When a robot joint loses power, this part must rise 2.5 mm and stop a star wheel on the motor shaft. It slides in a Ø6 blind hole, 12.5 mm deep, whose last 0.5 mm is only Ø5.9. From the hole's floor, the star's hard steel arms pass at 8.5 to 9.5 mm, and their tips reach to 1.3 mm from the hole's axis. A coil spring of Ø3.4, 12.5 mm long when free, pushes up from the floor with 0.9 N when the part is up and 1.5 N when it is down; a Ø2 plunger on top pushes the part down with 2 N. The star strikes sideways at up to 11 m/s with 0.1 J, then presses with about 32 N while its friction washers slip; it must not knock the part down or dent it. It runs dry; 18,000 a year.

The length follows from the star. At 7.7 mm the pin's top lies 0.8 mm under the arms when it is down, and 0.7 mm above them when it is up.

The arms strike on an edge, so the pin is turned from 42CrMo4, hardened to 50 HRC and ground to Ø5.95, which slides freely in the hole. Its top edge is broken by only 0.1 mm: a larger chamfer would give the arm a slope to push it down.

The hardened steel bears the 32 N, but not a first blow at full speed: to stop 0.1 J within 0.1 mm takes about 1,000 N on average and 2,000 N at the peak, and under the arm's narrow corner the pin yields from about 100 N. Such a blow would dent it, and a burr could bind it in the hole. Harder steel is not enough: at 60 HRC it yields from about 200 N. So the blow must become softer, and this is asked of the drive board's designer: when power fails, the joint's drive first brakes the motor, on the charge in its capacitors, and holds the plunger down until the star's tips are slower than 0.2 m/s. It then keeps them below that speed until an arm lies against the pin, or a loaded joint would speed up again on the way. The pin's shape stays the same. The drive still lacks this control, and until it has it, a power failure at full speed can dent the pin. With it, the peak of the blow falls with the speed, to about 36 N, and with the washers' 32 N it stays under the 100 N at which the pin yields. If the drive itself fails, the pin rises at once and can still be dented. So before the series is made, repeated stops from full speed must show that it still rises and drops.

A Ø3.6 pocket, 6.5 mm deep, houses the spring. Without it, the spring would have no room under a lowered pin. It leaves a 1.2 mm wall and a 1.2 mm roof for the plunger. The lowest 0.8 mm is reduced to Ø5.6, so the pin passes the narrow end of the hole and stands on the floor itself.

The model, in CadQuery:

```python
"""Brake pin."""

import cadquery as cq

BREAK = 0.3  # broken edge
PIN_D = 6
PIN_L = 7.7
PIN_PLAY = 0.05
PIN_FOOT = (5.6, 0.8)  # passes the unreamed end of the hole and stands on its floor: diameter, length
PIN_POCKET = (3.6, 6.5)


def brake_pin_profile(stock=0):
    """Hardened, and ground where it slides. The top edge is broken by only 0.1, so that the star's arm catches on it and doesn't knock it down."""
    pocket, foot, outside = PIN_POCKET[0] / 2, PIN_FOOT[0] / 2, (PIN_D - PIN_PLAY) / 2 + stock
    foot_break, top_break = 0.15, 0.1 + stock
    return [
        (pocket, BREAK),
        (pocket + BREAK, 0),
        (foot - foot_break, 0),
        (foot, foot_break),
        (foot, PIN_FOOT[1]),
        (outside, PIN_FOOT[1] + outside - foot),
        (outside, PIN_L - top_break),
        (outside - top_break, PIN_L),
        (0, PIN_L),
        (0, PIN_POCKET[1]),
        (pocket, PIN_POCKET[1]),
    ]


profile = brake_pin_profile()

result = cq.Workplane("XZ").polyline(profile).close().revolve(360, (0, 0), (0, 1))
```
